A stroke limiter hangs from the side of a manipulator's upper link, and this part carries it. The link is a tube of 220 mm outside diameter with an 8 mm wall.

Measure from the tube's centre toward the near side, square to the tube. The limiter's eye is 50 mm thick with its middle at 165 mm. It has a lined bush of 50 mm bore and swings about 70° on this part. A cap of 64 mm, with an M12 screw, will keep the eye on. The tube may be bored through both walls, and this part may be welded to it.

In normal work the load is small. If the loaded arm loses its air, the eye presses with 90 kN, square to this part's axis. It works indoors in dust, and the bush gets no grease. We need 40 a year.

With 90 kN acting 55 mm outside the tube, the bending moment at the near wall is 5.0 kN m. A 50 mm bar would see about 400 MPa there, too much for S355. A 69.6 mm body sees 150, so the pin is stepped.

It goes through both walls, so they share the moment as a couple. The far end is 49.6 mm across and stands out 8 mm for its weld. The shoulder behind it meets the far wall from inside and sets the depth. The pin slides in from the near side.

The journal is ground to 49.95 mm for the lined bush. At its root the lever is only 25.5 mm, which gives about 190 MPa. It is 51 mm long, so the eye has 0.5 mm of play at each side.

The whole pin is 308.5 mm long and is turned against the tailstock. An M12 thread in the end takes the cap's screw.

CAD program (CadQuery, mm):

```python
"""Limiter pin."""

import math
import cadquery as cq

PLAY = 0.05
TUBE_D = 220
TUBE_WALL = 8
ROD_BUSH = (50, 55, 40)
LIMITER_Y = 165
LIMITER_PIN_D, LIMITER_PIN_END = 70, 50  # in the near and the far wall of the upper link
LIMITER_T = 50

near_d = LIMITER_PIN_D
far_d = LIMITER_PIN_END
eye_d = ROD_BUSH[0]
eye_y = LIMITER_Y - LIMITER_T / 2
eye_t = LIMITER_T

tip, body, journal = far_d / 2 - 0.2, near_d / 2 - 0.2, (eye_d - PLAY) / 2
far, seat, face = -TUBE_D / 2 - 8, -math.sqrt((TUBE_D / 2 - TUBE_WALL) ** 2 - body ** 2), eye_y - 0.5
end = face + eye_t + 1

tip_piece = (
    cq.Workplane("XY", origin=(0, 0, far))
    .circle(tip)
    .extrude(seat - far)
    .faces("<Z")
    .edges()
    .chamfer(2)
)
body_piece = (
    cq.Workplane("XY", origin=(0, 0, seat))
    .circle(body)
    .extrude(face - seat)
    .faces("<Z")
    .edges()
    .chamfer(0.5)
    .faces(">Z")
    .edges()
    .chamfer(2)
)
journal_piece = (
    cq.Workplane("XY", origin=(0, 0, face))
    .circle(journal)
    .extrude(end - face)
    .faces(">Z")
    .edges()
    .chamfer(1)
)

result = (
    body_piece.union(tip_piece)
    .union(journal_piece)
    .faces(">Z")
    .workplane(origin=(0, 0, end))
    .hole(12, 23)
)
```
